An electrical cabinet hangs behind a machine's base on two level arms, so that both travel in one crane lift. This is one arm.

- It starts at the rear face of a frame leg, 76 mm square steel tube. Distances below are from that face.
- The cabinet's floor lies on the arm, 470 mm above the shop floor. Two M10 screws hold it, at 277 and 507 mm, and can be reached only from above.
- Two flat bars for cables cross the arm's top at 22 and 77 mm, each held by one M6 screw from above.
- The cabinet weighs 340 kg, with its centre at 382 mm. Its contents are uneven, so one arm takes up to 65% of it; allow double for a jerk of the crane.
- The arm must not show beyond the cabinet's front, at 607 mm.
- Quantity: 24 a year.

This is a cantilever with screws that nobody can hold from below. I use square tube of 76 mm, as wide as the leg to which it is welded. It is S235, sawn to 605 mm, which supports the cabinet's floor almost to its front edge and stays 2 mm behind it.

The wall is 10 mm because of the threads. An M10 tapped straight into it gets a length equal to its own diameter, and no nut is needed inside. A 6 mm wall would hold only four turns.

Strength follows easily. With the jerk, one arm carries 0.65 × 340 × 9.81 × 2 = 4,340 N at 382 mm, or 1,660 N·m. The section modulus would be (76⁴ − 56⁴) / (6 × 76) = 51,600 mm³ with sharp corners; rounded to 14 mm outside and 4 mm inside, the tube has about 46,400 mm³, so the stress beside the weld is roughly 36 MPa.

The two M6 holes for the cable bars are tapped in the same top wall, so one drilling set-up does all four.

The part in CadQuery (millimetres):

```python
"""Outrigger. It runs along +z from the leg's rear face at z = 0; its top is toward +y.

BASE_X, CABINET_BOLT_X and REAR_BARS are places along the machine's own x axis, on which that face lies at -973.
"""

import cadquery as cq

TUBE_INNER_R = 4


def box_tube(w, h, wall, length):
    outer = cq.Workplane("XY").rect(w, h).extrude(length).edges("|Z").fillet(wall + TUBE_INNER_R)
    inner = (
        cq.Workplane("XY")
        .rect(w - 2 * wall, h - 2 * wall)
        .extrude(length)
        .edges("|Z")
        .fillet(TUBE_INNER_R)
    )
    return outer.cut(inner)


BASE_W = 858
BASE_X = -547
SKIN = 3
TUBE = 76
FRAME_W = BASE_W - 2 * SKIN
OUTRIGGER_L = 605
OUTRIGGER_WALL = 10
CABINET_BOLT_X = (-1250, -1480)
REAR_BARS = {"rear control": -1050, "rear motor": -995}


def drills(d, xs):
    return (
        cq.Workplane("XZ", origin=(0, TUBE / 2, 0))
        .pushPoints([(0, BASE_X - FRAME_W / 2 - x) for x in xs])
        .circle(d / 2)
        .extrude(OUTRIGGER_WALL)
    )


arm = (
    box_tube(TUBE, TUBE, OUTRIGGER_WALL, OUTRIGGER_L)
    .cut(drills(10, CABINET_BOLT_X))
    .cut(drills(6, REAR_BARS.values()))
)

result = arm
```
